- Limits the speed of a small air cylinder, so that no throttle valve is needed in the hose.
- Cylinder: 12 mm bore, 4.9 mm stroke. The piston should stay under 0.5 m/s, yet finish a stroke within 0.1 s.
- Datum: the cylinder's floor, on its axis. The part lies in a round seat 6.5 mm across and 0.6 mm deep in a zinc housing. A 5 mm port opens behind it.
- The seat's rim is driven inwards over the part, to an opening of 5.7 mm; this needs at least 0.25 mm of the seat's depth.
- Filtered air, which may be damp, flows both ways; up to 8 bar across the part.
- 12,000 a year.

The hole sets the speed. When exhaust air is choked, a 0.6 mm hole passes about 0.8 x 0.283 mm² x 199 m/s = 45 cm³/s. Over the 113 mm² piston that is 0.4 m/s, below the limit and far quicker than the stroke needs.

A flat disc is enough, pierced and blanked in one press stroke from 0.3 mm strip. The hole is twice the sheet's thickness, which keeps the punch sturdy. Stainless 304 stands damp air.

At 8 bar from the port, a disc held only by the 5.7 mm rim sees 1.24 x 0.8 x 2.85² / 0.3² = 90 MPa, or about double at the hole's edge, which 304 bears. The 0.3 mm thickness leaves 0.3 mm of seat for the staked rim. The outside is 6.4 mm, so the disc drops in freely, and the closed rim overlaps it by 0.35 mm all round.

The part in build123d (millimetres):

```python
"""Restrictor. z = 0 is its face towards the cylinder, 0.3 mm below the cylinder's floor; z points to the port."""

from build123d import *

RESTRICTOR_D, RESTRICTOR_T, ORIFICE_D = 6.4, 0.3, 0.6

with BuildPart() as disc:
    with BuildSketch():
        Circle(RESTRICTOR_D / 2)
        Circle(ORIFICE_D / 2, mode=Mode.SUBTRACT)
    extrude(amount=RESTRICTOR_T)

result = disc.part
```
